Each drive of our cart has two gears held on their shaft ends by a screw in the shaft. Something has to spread the screw's clamp onto the gear. Use one design for both shafts; that makes 100 a year.

The shafts are 20 and 18 mm, each ending 0.5 mm below the gear's flat outer face. The bores have chamfered mouths of 21 and 19 mm. The screw is an M8 button head, 14 mm across and 4.4 mm high, tightened to about 4 kN. The gears' keyways are open toward the end, but the keys lie in round-ended seats that stop 1 mm short of the shaft's end, so they cannot creep out; the taller one reaches 12.5 mm from the axis. A gear case closes the space 9 mm beyond the gear's face. It runs in grease.

The part must bridge a 21 mm mouth and press on the gear, never on the shaft. A flat disc does it, laser cut from S235 plate, tumbled and zinc plated.

An outside diameter of 25 mm leaves a 2 mm ring of contact round the larger bore and reaches the top of the taller key at the middle of its width; the corners stay uncovered, but the key's seat holds it. The 8.5 mm hole keeps the disc near the centre.

Thickness is what matters, because a standard thin washer would dish into the bore. Cutting the disc across its middle, 4 kN gives about 7.4 N m on (25 − 8.5) × 4² / 6 = 44 mm³, or 168 MPa. At 3 mm the same sum gives 300 MPa, above the 235 MPa yield. With the 4.4 mm screw head on top, 4 mm still leaves 0.6 mm to the case.

The part in CadQuery (millimetres):

```python
"""End washer."""

import cadquery as cq

WASHER_T = 4
END_WASHER = (8.5, 25)

result = (
    cq.Workplane("XY")
    .circle(END_WASHER[1] / 2)
    .circle(END_WASHER[0] / 2)
    .extrude(WASHER_T)
)
```
